A levelling rod keeps a lifting head upright, and this pin joins the two. When the machine is carried upstairs the pin has to come out and go back without tools. Measured from the centre plane, the head's two steel plates lie between 20 and 28 mm on each side, with reamed 20 mm bores. The rod's ball end, 25 mm wide with a 20 mm bore, sits in the middle, with a loose spacer on each side. The rod pulls with up to 20 kN, square to the pin, and the joint swings as the boom rises. Rain and site dust reach it. 100 pins a year.

The pull bends the pin between the plates. Each plate takes 10 kN, and from its middle to the middle of the ball's half is 17.75 mm, so the pin sees 178 N m. At 19.95 mm diameter that is 228 MPa, which calls for an alloy steel; 42CrMo4 carries it without hardening. The pin is turned, ground and zinc plated.

For removal by hand it has a plain 28 mm head at one end and an M12 thread at the other. The shank is 56.5 mm long, 0.5 more than the plates' outer width. A wing nut can therefore draw its washer hard against the pin's shoulder without clamping the plates. The thread's 28 mm take the washer, the full height of the nut and a spring cotter outside it. The 0.05 mm of play lets the pin slide out.

The cotter is there because hand tightness alone doesn't keep a wing nut on a joint that swings. If the nut shakes off, the pin can creep out, and the head tips forward with its load. Washer and nut end 18.6 mm from the shoulder, so a 20 mm thread would leave only 1.4 mm for a cotter. Its 3.5 mm hole lies 23 mm from the shoulder. A nut that works loose meets the cotter with a wing within half a turn. It has then backed off less than 1 mm, and the shank still fills about 7 of the far plate's 8 mm. The nut's wings stand beside the cotter, and would bar a single hole at about a quarter of the angles at which the nut can come tight. Two holes therefore cross at right angles, and one of them is always free. The cotter too goes in and out by hand.

The model, in CadQuery:

```python
"""Rod head pin. z = 0 is under its head, at a plate's outer face, 28 mm from the centre plane; shank and thread run down from there."""

import cadquery as cq

PLAY = 0.05  # comes off every pin that runs or slides in
FLOAT = 0.25  # the shank is longer than the plates' outer width by twice this
EDGE = 0.5  # lead-in chamfer
PIN_HEAD_D = 30
PIN_HEAD_T = 5
MODULE_PIN_D = 20
MODULE_THREAD = 28  # takes the washer, the wing nut and a spring cotter outside it
COTTER_HOLE, COTTER_AT = 3.5, 23  # the cotter's cross holes, and how far they lie from the shoulder
BRACKET_T = 8
BRACKET_IN = 20
BRACKET_OUT = BRACKET_IN + BRACKET_T

grip = 2 * BRACKET_OUT

r, shank = (MODULE_PIN_D - PLAY) / 2, -grip - 2 * FLOAT
pin = (
    cq.Workplane("XY")
    .circle(PIN_HEAD_D / 2 - 1)
    .extrude(PIN_HEAD_T + 1)
    .faces(">Z")
    .chamfer(1)
    .faces("<Z")
    .workplane()
    .circle(r)
    .extrude(-shank)
    .faces("<Z")
    .chamfer(EDGE)
    .faces("<Z")
    .workplane()
    .circle(6)
    .extrude(MODULE_THREAD)
    .faces("<Z")
    .chamfer(1.2)
)

# Two holes cross, so that the nut's wings always leave one of them free
for plane in ("XZ", "YZ"):
    pin = pin.cut(
        cq.Workplane(plane, origin=(0, 0, shank - COTTER_AT))
        .circle(COTTER_HOLE / 2)
        .extrude(MODULE_PIN_D, both=True)
    )

result = pin
```
